A thyristor is fired by 0.5 A pulses into the centre of its silicon chip, and we need the moving contact that brings them there from a soft silver-plated copper wire, 0.5 mm thick, that rises along the axis. Measured up from the chip's face, the contact slides in a plastic guide of 3.3 mm bore that begins at 0.8 mm and has its roof at 7 mm; under that roof sits a coil spring, 3 mm outside and 2.2 mm inside, which gives 5.4 N when 4 mm long. The pressure on the chip should lie between 5 and 25 MPa, the cathode metal round the contact starts at a 5 mm bore and must not be touched, and 30,000 a year will work in dry nitrogen at up to 125 °C.

The spring's force and the pressure limits set the tip. A pip 1 mm across has 0.785 mm², so 5.4 N gives 6.9 MPa; at 1.5 mm it would give only 3.1 MPa, below the limit.

Behind the 0.5 mm high pip, the body is 3 mm across. That leaves 0.15 mm a side in the guide, a full seat for the spring, and 1 mm to the cathode metal when centred. The body is 2.5 mm high, which puts the spring's seat 3 mm above the chip and gives the spring its 4 mm under the roof.

On top stands a ferrule, 1.3 mm outside and 2 mm high, crimped on the wire. It passes inside the spring with 0.45 mm a side and ends 2 mm below the roof, so the plunger can still rise.

Oxygen-free copper is soft enough to cold form in one piece and to crimp. Silver plating keeps an oxide film out of a contact that is pressed so lightly.

CAD program (CadQuery, mm):

```python
"""Gate plunger. The gate contact; its ferrule is crimped on the gate lead."""

import cadquery as cq

EDGE = 0.3
LEAD_D = 0.5
PIP_D, PIP_H, PLUNGER_D, PLUNGER_H, FERRULE_D, FERRULE_H = 1, 0.5, 3, 2.5, 1.3, 2


def turned(*profile):
    """A solid of revolution from (radius, height) corners."""
    return cq.Workplane("XZ").polyline(profile).close().revolve(360, (0, 0), (0, 1))


def plunger_profile(d, bore, height):
    """Contact pip and body under a ferrule of that size."""
    top = PIP_H + PLUNGER_H
    return [(0, 0), (PIP_D / 2, 0), (PIP_D / 2 + EDGE, PIP_H), (PLUNGER_D / 2, PIP_H), (PLUNGER_D / 2, top),
            (d / 2, top), (d / 2, top + height), (bore / 2, top + height), (bore / 2, top), (0, top)]


result = turned(*plunger_profile(FERRULE_D, LEAD_D, FERRULE_H))
```
